Between a steering shaft's flange and its sliding tube, the greased flats need a cover against mud and salt water, with the flange at the low end. From the end of the flange's 26 mm neck, a groove 20.5 mm in diameter and 2.65 mm wide is followed by a 24.5 mm lip; the tube, 24.4 mm over the round and 20 mm over two flats, has its mouth at 22.5 mm near mid-travel and moves between 8 and 42.5 mm in use; a crash can push it on to 4.5 mm, where it meets the flange's end. Over the first 4 mm the cover lies in a 38 mm round opening, an 8 mm wide hose clamp is available for the tube, air must pass as the slide moves, and 30,000 are needed a year.

Chloroprene rubber stands weather and some grease, and it strips off a moulding core.

Five folds, between 27 and 37 mm in diameter, pass the 38 mm opening. Their walls are 0.8 mm, so they shut to 10 × 0.8 = 8 mm, the shortest position in use. In a crash the tube goes up to 8 − 4.5 = 3.5 mm further, and the shut folds push the cuff along it. Their ten flanks, 5 mm each, unfold to 50 mm, more than the 42.5 mm needed.

At the flange a bead 2.5 mm wide, with a 19.5 mm bore, is stretched over the lip and grips the groove. At the tube a two-flat cuff about 30 mm long is moulded 0.3 mm undersize. Its first part is thinner and forms a seat for the clamp, between the last fold and a thicker collar.

Two 1.5 mm holes in the end wall, 16 mm from the axis and so outside the neck, let air through and water drain.

The part in CadQuery (millimetres):

```python
"""Boot."""

import math

import cadquery as cq

stretch = 0.3
disc_x = 49.5
disc_t = 9.5
neck_h = 11
tube = (24.4, 20)
tube_x = 92.5
folds, crest_r, valley_r, fold_r, fold_gap, boot_wall, cuff_wall, cuff_end = 5, 18.5, 13.5, 1.3, 1.2, 0.8, 2.2, 122.5
bead_bore, bead_d, bead_w, vent_d, vent_r = 19.5, 24, 2.5, 1.5, 16
band_x = 97
band_w = 8
band_seat = 1.4
flange_x = disc_x + disc_t
boot_x = flange_x + neck_h


def two_flat(d, flats, start):
    """A round bar with two flats, from start to the cuff's end."""
    x, y = math.sqrt(d**2 - flats**2) / 2, flats / 2
    return (
        cq.Workplane("XY", origin=(0, 0, start - boot_x))
        .moveTo(-x, -y)
        .lineTo(x, -y)
        .threePointArc((d / 2, 0), (x, y))
        .lineTo(-x, y)
        .threePointArc((-d / 2, 0), (-x, -y))
        .close()
        .extrude(cuff_end - start)
    )


def turned(corners):
    """A section of (radius, z), revolved about z."""
    return cq.Workplane("XZ").polyline(corners).close().revolve(360, (0, 0, 0), (0, 1, 0))


def grown(size, by):
    return [across + 2 * by for across in size]


def bellows(inset):
    """Corners of the folds' outside (inset 0) or inside (inset one wall)."""
    pitch = (tube_x - boot_x + fold_gap) / folds
    corners = []
    for n in range(folds):
        start, end = n * pitch, (n + 1) * pitch - fold_gap
        corners += [(valley_r - inset, start + inset), (crest_r - inset, start + inset + 0.3),
                    (crest_r - inset, end - inset - 0.3), (valley_r - inset, end - inset)]
    return [(0, inset), *corners, (0, end - inset)]


def boot_room():
    """The bead is stretched over the flange's lip into its groove; the boot breathes and drains through two holes in its end wall, outside the flange's neck"""
    bead = cq.Workplane("XY").circle(bead_d / 2).extrude(bead_w)
    bore = cq.Workplane("XY").circle(bead_bore / 2).extrude(bead_w)
    vents = (
        cq.Workplane("XY")
        .pushPoints([(vent_r, 0), (-vent_r, 0)])
        .circle(vent_d / 2)
        .extrude(2 * boot_wall)
    )
    cuff = two_flat(tube[0] - stretch, tube[1] - stretch, tube_x - boot_wall)
    return turned(bellows(boot_wall)).cut(bead).union(bore).union(vents).union(cuff)


boot = turned(bellows(0)).edges(cq.selectors.RadiusNthSelector(-1)).fillet(fold_r)
for wall, start in ((band_seat, tube_x - boot_wall), (cuff_wall, band_x + band_w / 2 + 0.3)):
    boot = boot.union(two_flat(*grown(tube, wall), start).edges("|Z").fillet(4))
boot = boot.faces(">Z").edges().chamfer(0.5)

result = boot.cut(boot_room())
```
